This part links a microscope objective to the moving column of a focusing flexure. Datum: the optical axis, at the objective mount's upper level, z up. The objective's adapter has an M25 x 0.75 thread and screws in from below; a 30 mm lock ring closes against the underside. Together they weigh up to 0.2 kg. The column's face lies in the plane y = 31, from x -35.5 to -25.5, z -34.5 to 3.5. Two M3 screws come through it at x -30.5, z -8 and -26, and reach 4.5 mm beyond the face. The rest of the flexure's face, to the right of the column, must not be touched. Fixed parts lie at z 1 above, z -35 below the column and x -36.5. Stroke is ±0.05 mm, with fast small steps. 20 a year.

The objective hangs 31 mm from the column's face, so its 2 N makes a moment of 62 N·mm. I spread that over the column's height: a wall runs down beside it for 34.5 mm, and the screws, 18 mm apart, see only about 3.4 N of pull. The objective also hangs 30.5 mm to the right of the screws. That makes another 61 N·mm, which tries to turn the wall on the column's face: about 3.4 N sideways at each screw, which the friction under tightened M3 screws holds easily.

The wall is 8 mm thick over the column. From the column's edge its face slopes back, by 1 mm over the next 5 mm, so it bears on the moving part alone. It ends 0.5 mm above the fixed part below, ten times the half stroke.

Round the axis is a ring 39 mm across and 6 mm thick, tapped M25 x 0.75 right through. That gives up to eight turns for the adapter and a flat underside, wider than the 30 mm lock ring. A neck joins ring and wall, with 5 mm fillets.

Ring and wall are milled from one piece of 6061-T6: stiff, and light enough for fast steps. The screw holes are blind, 6.3 mm deep.

The part in CadQuery (millimetres):

```python
"""Objective carrier."""

import cadquery as cq

TURRET_M = 25
FLANGE_T = 3
CARRIER_D = 39
CARRIER_T = 6
FLEX_H = 39
COLUMN = 10
FACE_T = 8
CARRIER_HOLES = [(COLUMN / 2, z) for z in (9, 27)]

x, y, z = -35.5, 31, FLANGE_T + 1 - FLEX_H
r = CARRIER_D / 2

carrier = (
    cq.Workplane("XY")
    .moveTo(-r, 0)
    .threePointArc((0, -r), (-6, (r**2 - 6**2) ** 0.5))
    .lineTo(-6, y - 1)
    .lineTo(x, y - 1)
    .lineTo(x, y - FACE_T)
    .lineTo(-r, y - FACE_T)
    .close()
    .extrude(-CARRIER_T)
    .edges("|Z")
    .filter(lambda e: 1 < e.Center().y < y - 2 and e.Center().x > x + 1)
    .fillet(5)
)
carrier = carrier.cut(cq.Workplane("XY").circle(TURRET_M / 2).extrude(-CARRIER_T))

# bears on the moving column alone
face = (
    cq.Workplane("XY")
    .polyline([
        (x, y - FACE_T),
        (-6, y - FACE_T),
        (-6, y - 1),
        (x + COLUMN + 5, y - 1),
        (x + COLUMN, y),
        (x, y),
    ])
    .close()
    .extrude(z + 0.5)
)
holes = (
    cq.Workplane("XZ", origin=(x, y, z))
    .pushPoints(CARRIER_HOLES)
    .circle(3 / 2)
    .extrude(6.3)
)

result = carrier.union(face).cut(holes)
```
